A fan's front guard, weighing less than 5 N, hangs by this part on the rear guard's rim, and is swung shut from there by hand. The part is welded on top of the front guard's steel band, 10 mm wide; from the outer surface of the band's rear edge as zero, the rear rim has its back face 0.5 mm further back and lies 1.8 to 3.8 mm down. Wires of 1.4 mm run rearward from inside that rim, one exactly at the top and the next ones 10.7 mm to either side, and must not be touched. Yearly number: 100,000.

The load is small; the wires decide the shape. A right-angled hook is pressed from 1 mm DC01 sheet, 16 mm wide, which keeps it 2 mm clear of the wires on both sides.

Its tab lies 9 mm along the band, nearly the full width, for the weld. The sheet then bends down just behind the rear rim, with a 0.5 mm inside radius. It reaches 8.5 mm below the band's surface, 4.7 mm past the rim, so the guard stays hooked while it is swung.

The wire at the top would foul a plain hook. A slot 5 mm wide splits the bent part into two fingers of 5.5 mm and lets that wire through. The tab also has a 2.5 mm hole.

A progressive die cuts and bends it in one pass. It is tumbled, welded on and powder coated with the guard.

CAD program (CadQuery, mm):

```python
"""Top hook. Its tab lies on z = 0 toward -y, its fingers hang down."""

import cadquery as cq

HOOK_W, HOOK_T, HOOK_BEND, HOOK_TAB = 16, 1, 0.5, 9
HOOK_FINGER, HOOK_SLOT, HOOK_HOLE = 8, 5, 2.5

out = HOOK_BEND + HOOK_T
hook = (
    cq.Workplane("YZ")
    .moveTo(-HOOK_TAB, 0)
    .lineTo(0, 0)
    .tangentArcPoint((HOOK_BEND, -HOOK_BEND), relative=False)
    .lineTo(HOOK_BEND, -HOOK_BEND - HOOK_FINGER)
    .lineTo(out, -HOOK_BEND - HOOK_FINGER)
    .lineTo(out, -HOOK_BEND)
    .tangentArcPoint((0, HOOK_T), relative=False)
    .lineTo(-HOOK_TAB, HOOK_T)
    .close()
    .extrude(HOOK_W / 2, both=True)
)

slot = (
    cq.Workplane("XY")
    .box(HOOK_SLOT, 10, 4 * HOOK_FINGER, centered=(True, False, True))
    .edges("|Z")
    .fillet(1)
    .translate((0, -1.5, 0))
)
hole = (
    cq.Workplane("XY")
    .center(0, -HOOK_TAB + 3.5)
    .circle(HOOK_HOLE / 2)
    .extrude(2 * HOOK_FINGER, both=True)
)

result = hook.cut(slot).cut(hole)
```
